A twist-off lid closes a survey drone's round body against rain. This ring fits in the body shell's open rim and receives the lid. Heights are in mm from the seam; bearings run anticlockwise from above.

- Shell: 1 wall, outer radius 117 at the seam and 112.1 at −36; rim trimmed at −0.9.
- Lid: inner radius 111.9, from +0.6 to +7.6. Four lugs at 45°, 135°, 225° and 315°, 8 wide, reach in to radius 109.6, from +2.1 to +5.1 when locked. It lifts off after turning +8°.
- Lid's vee notches, 1 deep, face 95° and 275° both locked and free; about 3 N should hold each.
- Foam seal: radii 112.4 to 114.4, 3 high, squeezed 0.8 by the lid's face at +0.6.
- At 90°: a mast's 13.6 spigot at −21, and its M2 screw and nut at −36, outer end tilted 12° down.
- A 214 diameter deck passes down through the ring.
- 80 a year.

The lid needs hooked slots and something springy to click, all in one ring. Printed PA12 gives both without a tool, which 80 a year would not repay.

A 0.8 mm flange, glued on the trimmed rim, sets the height. Inside it, a groove 3.3 mm wide with its floor at −1.6 leaves the 3 mm seal 2.2 mm of height. The lip stands to +9, between radii 107.6 and 111.5, so the deck passes with 0.6 mm all round. Its four L-shaped slots have roofs that slope at 8°, which draw the lugs down on to the seal.

Each catch is a finger cut free of the lip: 25.3 mm from root to tooth, 2.6 thick and 6.2 high. At 1.7 GPa, 3EI/L³ gives 2.9 N for 1 mm of bend. The tooth's 45° flanks let it click both ways.

At the front, an apron 36 mm wide runs down to −39. It takes the spigot in a 14 mm hole and keeps the M2 nut from turning in a hexagonal pocket.

CAD program (build123d, mm):

```python
"""Tub ring. Bonded in the tub's rim: a groove for the seal, a lip with four bayonet slots and two sprung catches, and an apron for the mast's spigot and screw."""

import functools
import math
from build123d import *

UP = (Align.CENTER, Align.CENTER, Align.MIN)
DOWN = (Align.CENTER, Align.CENTER, Align.MAX)
BOND = 0.2  # glue line
ARM_Z = 287
ARM_ANGLES = (45, 135, 225, 315)  # front right, front left, rear left, rear right
CLAMP_H = 15
PLATE_T = 1.52
DECK_Z = ARM_Z - CLAMP_H
LOWER_Z = DECK_Z - PLATE_T
BODY_R, SEAM_Z, SEAM_GAP = 117, 308, 0.6
SHELL_WALL = 1
SOCKET_H = 10.5
FLOOR_Z = LOWER_Z - SOCKET_H
BELLY_Z = FLOOR_Z - SHELL_WALL
TUB = dict(rim_r=BODY_R, height=SEAM_Z - BELLY_Z, lean=3, side_r=220, corner_r=13)
MAST_HOLE = 14
APRON_W = 36
FOOT_Z = 272
FOOT_TILT = 12
APRON_H = 39
FOOT_HOLE, FOOT_NUT, FOOT_FLATS = 2.6, 2.4, 4  # its M2 nut lies this deep, in a hexagonal pocket of the apron
RING_BORE, LIP_R, LIP_H, RING_H, RING_FOOT, RING_PLAY = 107.6, 111.5, 9, 7, -5.5, 0.4
FLANGE_T = 0.8
LUGS, LUG_R, LUG_W, LUG_Z, LUG_H, TWIST, RAMP = ARM_ANGLES, 109.6, 8, 1.5, 3, 8, 8
SEAL_T, SEAL_SQUEEZE, SEAL_RADII = 3, 0.8, (112.4, 114.4)
SHELF_Z = SEAM_GAP + SEAL_SQUEEZE - SEAL_T
CATCHES, CATCH_SPAN, CATCH_T, CATCH_Z, CATCH_DEEP = (95, 275), 13, 2.6, 2.8, 1  # sprung fingers: their teeth's bearings, degrees from root to tooth


def sin(degrees):
    return math.sin(math.radians(degrees))


def cos(degrees):
    return math.cos(math.radians(degrees))


def polar(angle, along, across=0.0):
    return along * cos(angle) - across * sin(angle), along * sin(angle) + across * cos(angle)


def bowl(rim_r, height, lean, side_r, corner_r, crown_r=None, inset=0.0, past=0.0):
    """A solid bowl on its rim: a bulging side that leans in, a rounded corner, and a flat or crowned top."""
    with BuildPart() as solid:
        with BuildSketch(Plane.XZ) as half:
            with Locations((0, -past)):
                Rectangle(rim_r + 5, height - inset + past + bool(crown_r), align=Align.MIN)
            with Locations((rim_r - side_r * cos(lean), -side_r * sin(lean))):
                Circle(side_r - inset, mode=Mode.INTERSECT)
            if crown_r:
                with Locations((0, height - crown_r)):
                    Circle(crown_r - inset, mode=Mode.INTERSECT)
            if corner_r > inset:
                fillet(half.vertices().filter_by(lambda v: v.X > 1).sort_by(Axis.Y)[-1], corner_r - inset)
        revolve(axis=Axis.Z)
    return solid.part


@functools.cache
def tub_form(inset=0.0, past=0.0):
    return bowl(**TUB, inset=inset, past=past).mirror(Plane.XY)


def tub_wall(z, inset=0.0):
    """Radius of the tub's side at height z above the ground on which the drone stands; the seam is at SEAM_Z."""
    side_r, lean = TUB["side_r"], TUB["lean"]
    return BODY_R - side_r * cos(lean) + math.sqrt((side_r - inset) ** 2 - (SEAM_Z - z + side_r * sin(lean)) ** 2)


MAST_FOOT = Pos(0, tub_wall(FOOT_Z), FOOT_Z - SEAM_Z) * Rot(-90 - FOOT_TILT, 0, 0)


def sector(r0, r1, start, end, z):
    with BuildSketch(Plane.XY.offset(z)) as ring:
        Circle(r1)
        Circle(r0, mode=Mode.SUBTRACT)
        Polygon((0, 0), polar(start, 2 * r1), polar(end, 2 * r1), align=None, mode=Mode.INTERSECT)
    return ring.sketch


def catch_tooth(bearing, z, play=0.0):
    """A vee with 45 degree flanks that stands out from the tub ring's lip."""
    tip = LIP_R + RING_PLAY + CATCH_DEEP + 1.4 * play
    foot = tip - LIP_R + 0.5
    with BuildSketch(Plane.XY.offset(z)) as tooth:
        Polygon(polar(bearing, tip - foot, -foot - 0.3), polar(bearing, tip, -0.3), polar(bearing, tip, 0.3), polar(bearing, tip - foot, foot + 0.3), align=None)
    return tooth.sketch


def finger_slit(bearing):
    """It frees a finger of the lip below and at its tip, and thins it from inside."""
    root, tip = bearing - CATCH_SPAN, bearing + 1.5
    with BuildPart() as slit:
        extrude(sector(RING_BORE - 1, LIP_R + 2, root, tip + 0.5, CATCH_Z - 0.8), LIP_H)
        extrude(sector(LIP_R - CATCH_T, LIP_R + 3, root - 1, tip, CATCH_Z), LIP_H, mode=Mode.SUBTRACT)
    return slit.part


LUG_ANGLE = math.degrees(LUG_W / LIP_R)

roof, run = SEAM_GAP + LUG_Z + LUG_H, LIP_R * sin(TWIST) - LUG_W / 2 + 1
with BuildPart() as ramp:  # it draws the lug down on to the seal
    with BuildSketch(Plane.YZ.offset(100)):
        Polygon((0, 2), (run, 2), (run, roof + run * sin(RAMP) / cos(RAMP)), (0, roof), align=None)
    extrude(amount=15)
    Cylinder(LUG_R - RING_PLAY, 30, mode=Mode.SUBTRACT)
with BuildPart() as ring:
    Cylinder(BODY_R, -RING_FOOT, align=DOWN)
    Box(APRON_W, BODY_R + 1, APRON_H, align=(Align.CENTER, Align.MIN, Align.MAX))
    add(tub_form(SHELL_WALL + BOND), mode=Mode.INTERSECT)
    Cylinder(BODY_R, FLANGE_T, align=DOWN)
    Cylinder(SEAL_RADII[1] + 0.4, -SHELF_Z, align=DOWN, mode=Mode.SUBTRACT)
    with Locations((0, 0, SHELF_Z)):
        Cylinder(LIP_R, LIP_H - SHELF_Z, align=UP)
    chamfer(ring.edges().group_by(Axis.Z)[-1], 0.8)
    for a in CATCHES:
        extrude(catch_tooth(a, CATCH_Z - 0.4), RING_H - CATCH_Z + 0.4)
    Cylinder(RING_BORE, 80, mode=Mode.SUBTRACT)
    with Locations((0, BODY_R, ARM_Z - SEAM_Z)):
        Cylinder(MAST_HOLE / 2, 30, rotation=(90, 0, 0), mode=Mode.SUBTRACT)
    with Locations(MAST_FOOT):
        Cylinder(FOOT_HOLE / 2, 12, mode=Mode.SUBTRACT)
    with BuildSketch(MAST_FOOT * Pos(0, 0, -FOOT_NUT)):
        RegularPolygon(FOOT_FLATS / 2 + 0.15, 6, major_radius=False)
    extrude(amount=-4, mode=Mode.SUBTRACT)
    for a in LUGS:
        lock, free = a - LUG_ANGLE / 2, a + TWIST + LUG_ANGLE / 2 + 0.3
        extrude(sector(LUG_R - RING_PLAY, LIP_R + 1, lock, free, 1), roof - 1, mode=Mode.SUBTRACT)
        extrude(sector(LUG_R - RING_PLAY, LIP_R + 1, free - LUG_ANGLE - 0.6, free, 1), LIP_H, mode=Mode.SUBTRACT)
    with PolarLocations(0, len(LUGS), LUGS[0]):
        add(ramp.part, mode=Mode.SUBTRACT)
    for a in CATCHES:
        add(finger_slit(a), mode=Mode.SUBTRACT)

result = ring.part
```
